Two track gearboxes, left and right, must become one unit that drops into a small robot's plastic hull. This part joins them and holds their output shafts in line. Taking the shafts' common axis and the robot's centreline as datum, each gearbox stands on a flat foot with M2 threads 11.5 and 35.5 mm ahead, 11.5 mm out to its side. The shaft lies 16 mm above the foot's underside. The hull has four bosses with M3 inserts, 51.5 mm ahead and 1.5 mm behind, 10 mm to each side, standing 2.6 mm above its floor. Upright gearbox plates limit the width to 40 mm. One track can pull its shaft forward with 32 N, 60 mm from the centreline. One piece a year, indoors.

Alignment starts with the hole positions, so I put all eight holes in one flat plate and cut them in a single laser setting. It needs no bend and no machining.

The plate is 2 mm galvanised steel, 63 x 34 mm, with 4 mm corner radii. It passes between the upright gearbox plates with 3 mm to spare on each side. Zinc-coated sheet needs no painting for dry indoor use.

The feet are fastened from below through 2.4 mm holes, before the unit goes into the hull. These leave the M2 screws 0.2 mm of play all round, which lets each gearbox turn by 0.4 mm in 24 mm, or about 1°. So a straight rod of the shafts' diameter must be passed through the shaft bearings of both gearboxes, in place of the shafts, while the foot screws are tightened. Their M2 heads are 1.6 mm high and the bosses give 2.6 mm, so they clear the floor by 1 mm. Four 3.4 mm holes take the M3 hull screws, which go in from above beyond the ends of the feet. A 32 N pull acts 48.5 mm out from its gearbox's two foot screws. Each takes 16 N directly and 32 x 48.5 / 24 = 65 N from the couple, together 67 N, or about 32 MPa in an M2 thread. But a screw bears sideways only once its gearbox has slipped through the play and out of line, so clamping must hold these 67 N. At a friction coefficient of 0.15 that takes 67 / 0.15 = 450 N in each screw. The foot screws must therefore be of class 8.8 and tightened to 0.3 N m, which gives about 0.3 / (0.2 x 0.002) = 750 N.

CAD program (CadQuery, mm):

```python
"""Gearbox base, placed as in the robot: the front is at -x, the centreline at y = 0, and the shafts' axis at x = 113.5, z = 35."""

import cadquery as cq

SIDES = (-1, 1)
CLEAR_M2 = 2.4
CLEAR_M3 = 3.4
PLATE_T = 2
PLATE_MARGIN = 4
FOOT_SCREWS_X, FOOT_SCREWS_Y = (78, 102), 11.5
BASE_X, BASE_Y, BASE_Z = (57, 120), 17, 17
BASE_SCREWS = [(x, side * 10) for x in (62, 115) for side in SIDES]
FOOT_SCREWS = [(x, side * FOOT_SCREWS_Y) for side in SIDES for x in FOOT_SCREWS_X]

plate = (
    cq.Workplane("XY", origin=(sum(BASE_X) / 2, 0, BASE_Z))
    .rect(BASE_X[1] - BASE_X[0], 2 * BASE_Y)
    .extrude(PLATE_T)
    .edges("|Z")
    .fillet(PLATE_MARGIN)
)

for points, d in ((BASE_SCREWS, CLEAR_M3), (FOOT_SCREWS, CLEAR_M2)):
    holes = cq.Workplane("XY", origin=(0, 0, BASE_Z)).pushPoints(points).circle(d / 2).extrude(PLATE_T)
    plate = plate.cut(holes)

result = plate
```
